The main battery switch of a rail cart is turned by hand from the cart's end and needs a mount on the side of a steel beam. The switch's axis runs along the cart, 58 mm from the beam's face. Its square flange is 76 wide and 5 thick and lies on the mount's rear. A neck of 50 diameter and 14 long looks through to the front, where the knob turns. Four M5 x 12 screws on a 60 x 60 square come from behind. Besides turning the knob, someone may pull on it or on the cables with 200 N. The place is dry and dusty, and 50 are needed a year.

The screws come from behind, so with threads in the mount itself no nut has to be held on the other side. After the 5 mm flange, an M5 x 12 has 7 mm left to bite, and a 10 mm plate holds all of it.

So it is a flat piece of 10 mm S235, cut by laser, then drilled and tapped in a jig. It stands out from the beam and is welded along one 90 mm edge. A pull of 200 N at 58 mm is 12 N m, which is nothing for that weld.

The hole for the neck is 52, a millimetre free all round, and the neck still stands 4 mm proud in front. The plate reaches 7 mm past the flange above, below and on the free side, where its two corners are rounded to 15.

The part in OpenSCAD (millimetres):

```openscad
// Isolator bracket.

$fn = 96;

PLATE = 10;
INNER_X = 483;
ISOLATOR_AT = [425, -1600, 315];
ISOLATOR_W = 76;
ISOLATOR_NECK = 50;
ISOLATOR_SCREWS = [for (i = [-1, 1], j = [-1, 1]) [i * 30, j * 30]];
CORNER_R = 15;
eps = 0.01;

half = ISOLATOR_W / 2 + 7;
web = INNER_X - ISOLATOR_AT[0];

// Square at the web, rounded at the free end.
module outline() {
    hull() {
        translate([0, -half])
            square([web, 2 * half]);
        for (y = [-1, 1])
            translate([-half + CORNER_R, y * (half - CORNER_R)])
                circle(r = CORNER_R);
    }
}

module bore(d, low, high, at = [[0, 0]]) {
    for (p = at)
        translate([p[0], p[1], low - eps])
            cylinder(d = d, h = high - low + 2 * eps);
}

difference() {
    linear_extrude(height = PLATE)
        outline();
    bore(ISOLATOR_NECK + 2, 0, PLATE);
    bore(5, 0, PLATE, ISOLATOR_SCREWS);  // M5
}
```
